This is the moving nut of a miniature actuator: a steel screw drives it and it pushes a wire rod. Origin: screw axis, at the nut's middle; X along the screw, Z up, mm.

The screw is 1.4, two starts, pitch 0.3, greased. The board lies at Z -2.85, with tracks 0.04 high out to Y ±1.3. The channel above it is 4.0 wide for 0.9, then 3.3 wide up to Z 1.45. A slot 17.7 x 1.2 opens the roof, whose top is Z 1.95. The wide part runs on 1.9 past the slot's rear (+X) end, with a pier 2.08 wide in its middle.

Travel is 13.5, with at least 0.3 spare at each end. The 0.6 rod hooks in across X at Z 2.5 and pushes up to 3.5 N. A contact spring, 0.06 thick and 2.1 wide, sits at Z -2.0 with two 0.5 holes at X -1.25, Y ±0.5. Yearly need: 50,000.

The rod pulls 2.5 above the screw, so the nut wants to tip, and a thread bears that badly. Two runners under the foot take it instead, 0.8 high in the 0.9 channel. Tails of 1.7 at the rear pass either side of the pier and make them 5.2 long, so the reaction is 3.5 x 2.5 / 5.2 = 1.7 N. They let the nut's front end move 0.05 up or down before they bear, so the thread is tapped with 0.12 play across its diameter, 0.06 each way; a closer thread would take the tipping itself. Their inner lower edges are chamfered 0.3 to clear the tracks.

In the slot the body is 3.5 long, which leaves 0.35 spare at each end. Above the roof the tab grows to 4.1 for more material round the rod's 0.7 hole, countersunk on both sides for the bend.

Acetal slides well on steel. It is moulded on its side, with a slide from below that forms the studs and the gap between the runners, then drilled and tapped, since a 0.3 pitch is too fine to leave to shrinkage. Countersinks of 1.8 lead the screw in and hold grease. Two 0.5 studs are staked over the spring.

The model, in FreeCAD:

```python
"""Slider. Origin: on the thread's axis, in the middle. The runners take the pushrod's tipping moment, so the thread only pushes.
Unstaked, its two studs stand straight."""

import FreeCAD as App
import Part
from FreeCAD import Vector

SCREW_Z = 2.85
TUNNEL_H = 4.8
GUIDE_W, GUIDE_H = 4, 0.9  # the slider's runners lie between the board and the ledges
THREAD_D = 1.4
END_CHAMFER = 0.1
TAB_L, TAB_T, TAB_TOP, TAB_R, TAB_EDGE_R = 4.1, 1, 3.3, 0.7, 0.25
SLIDER_L, NECK_TOP = 3.5, TUNNEL_H - SCREW_Z + 0.1  # inside the slot it is shorter than its tab, for over-travel
ROD_HOLE_D, ROD_HOLE_Z, ROD_SINK_D = 0.7, 2.5, 1.2
GUIDE_PLAY, GUIDE_SIDE_PLAY = 0.1, 0.12
RUNNER_W, RUNNER_H, RUNNER_RELIEF, TAIL_L = 0.8, GUIDE_H - GUIDE_PLAY, 0.3, 1.7
SOLE_Z, RUNNERS_W = GUIDE_PLAY / 2 - SCREW_Z, GUIDE_W - GUIDE_SIDE_PLAY
BODY_W, BODY_TOP, FOOT_W, FOOT_Z, FOOT_H, BODY_R = 2.7, 1.25, 3.1, SOLE_Z + RUNNER_H, 0.9, 0.2
STUD_D, STUD_HEAD_D, STUD_HEAD_H, STUD_X, STUD_YS = 0.5, 0.8, 0.25, -1.25, (-0.5, 0.5)
NUT_SINK_D = 1.8  # leads the thread in, clears its run-out and holds grease
WIPER_T = 0.06
staked = True

foot = Part.makeBox(SLIDER_L, FOOT_W, FOOT_H, Vector(-SLIDER_L / 2, -FOOT_W / 2, FOOT_Z))
body = Part.makeBox(SLIDER_L, BODY_W, BODY_TOP - FOOT_Z, Vector(-SLIDER_L / 2, -BODY_W / 2, FOOT_Z))
body = body.makeFillet(BODY_R, [e for e in body.Edges
                                if e.CenterOfMass.z > BODY_TOP - 0.01 and abs(e.CenterOfMass.x) < 0.01])

# runners, relieved beside the tracks, with tails that lengthen the guide
runners = []
for side in (-1, 1):
    outer, inner = RUNNERS_W / 2, RUNNERS_W / 2 - RUNNER_W
    points = [
        (outer, SOLE_Z),
        (outer, SOLE_Z + RUNNER_H),
        (inner, SOLE_Z + RUNNER_H),
        (inner, SOLE_Z + RUNNER_RELIEF),
        (inner + RUNNER_RELIEF, SOLE_Z),
        (outer, SOLE_Z),
    ]
    profile = Part.makePolygon([Vector(-SLIDER_L / 2, side * y, z) for y, z in points])
    runners.append(Part.Face(profile).extrude(Vector(SLIDER_L + TAIL_L, 0, 0)))

# tab, on its neck
tab = Part.makeBox(TAB_L, TAB_T, TAB_TOP - NECK_TOP, Vector(-TAB_L / 2, -TAB_T / 2, NECK_TOP))
tab = tab.makeFillet(TAB_R, [e for e in tab.Edges
                             if e.CenterOfMass.z > TAB_TOP - 0.01 and abs(e.CenterOfMass.x) > TAB_L / 2 - 0.01])
tab = tab.makeFillet(TAB_EDGE_R, [e for e in tab.Edges
                                  if e.CenterOfMass.z > NECK_TOP + BODY_R and abs(e.CenterOfMass.y) > TAB_T / 4])
neck = Part.makeBox(SLIDER_L, TAB_T, NECK_TOP, Vector(-SLIDER_L / 2, -TAB_T / 2, 0))
slider = body.multiFuse([foot, *runners, tab, neck]).removeSplitter()

holes = [
    Part.makeCylinder(ROD_HOLE_D / 2, TAB_T, Vector(0, -TAB_T / 2, ROD_HOLE_Z), Vector(0, 1, 0)),
    Part.makeCylinder(THREAD_D / 2, SLIDER_L, Vector(-SLIDER_L / 2, 0, 0), Vector(1, 0, 0)),
]
for side in (-1, 1):
    holes.append(Part.makeCone(ROD_SINK_D / 2, ROD_HOLE_D / 2, (ROD_SINK_D - ROD_HOLE_D) / 2,
                               Vector(0, side * TAB_T / 2, ROD_HOLE_Z), Vector(0, -side, 0)))
    holes.append(Part.makeCone(NUT_SINK_D / 2, THREAD_D / 2, (NUT_SINK_D - THREAD_D) / 2,
                               Vector(side * SLIDER_L / 2, 0, 0), Vector(-side, 0, 0)))
for hole in holes:
    slider = slider.cut(hole)

# studs for the wiper
spare = STUD_HEAD_H * (STUD_HEAD_D / STUD_D) ** 2
stud_h = WIPER_T + (0 if staked else spare)
studs = []
for y in STUD_YS:
    stud = Part.makeCylinder(STUD_D / 2, stud_h, Vector(STUD_X, y, FOOT_Z - stud_h))
    if staked:
        studs.append(Part.makeCylinder(STUD_HEAD_D / 2, STUD_HEAD_H,
                                       Vector(STUD_X, y, FOOT_Z - WIPER_T - STUD_HEAD_H)))
    else:
        stud = stud.makeChamfer(END_CHAMFER, [e for e in stud.Edges if e.CenterOfMass.z < FOOT_Z - stud_h + 0.01])
    studs.append(stud)

result = slider.multiFuse(studs).removeSplitter()
Part.show(result)
```
